The welded base of a machine has two side frames of 50 mm square tube that stand 432 mm apart, and this member ties them together. When the machine's column takes a blow, the frame racks and puts about 250 N m on each end of the member. Sheet covers 2 mm thick, or a 4 mm panel that weighs 16 kg with its electrics, also hang on one of its long faces. Their holes take M4 screws, 160 mm either side of mid-length and 10 mm off the face's centreline, and the screws reach at least 6 mm past the sheet. There is no access behind that face once the base is welded. The base stands in a workshop with coolant mist, and 800 members are needed a year.

Racking sets the section, and the lack of access behind sets the wall. I take 50 x 50 x 4 mm square tube in S235, which lies flush with the side frames and welds to them all round. Its section modulus is about 9,500 mm³, so 250 N m gives 26 MPa, far below the 235 MPa yield.

The 4 mm wall also holds the screws. M4 tapped straight through it has 4 / 0.7 = 5.7 turns, enough for a cover or a quarter of the 16 kg panel, so no nut is needed inside. The screws come out into the hollow, so their length isn't critical.

The piece is sawn square to 432 mm, then drilled and tapped at the two given places. Covered and uncovered positions use the same piece, so the welder can't pick a wrong one.

The part in CadQuery (millimetres):

```python
"""Cross rail."""

import cadquery as cq

CAB_X = 266
TUBE, TUBE_WALL = 50, 4
SCREW_SIZE = 4


def tube(size, length, wall=TUBE_WALL):
    """Cold-formed square tube, EN 10219."""
    outer = cq.Workplane("XY").box(size, size, length).edges("|Z").fillet(2 * wall)
    inner = cq.Workplane("XY").box(size - 2 * wall, size - 2 * wall, length).edges("|Z").fillet(wall)
    return outer.cut(inner)


rail = tube(TUBE, 2 * (CAB_X - TUBE))

# Threaded holes through the +X wall
screw_holes = (
    cq.Workplane("YZ", origin=(TUBE / 2, 0, 0))
    .pushPoints([(10, -160), (10, 160)])
    .circle(SCREW_SIZE / 2)
    .extrude(-TUBE_WALL)
)

result = rail.cut(screw_holes)
```
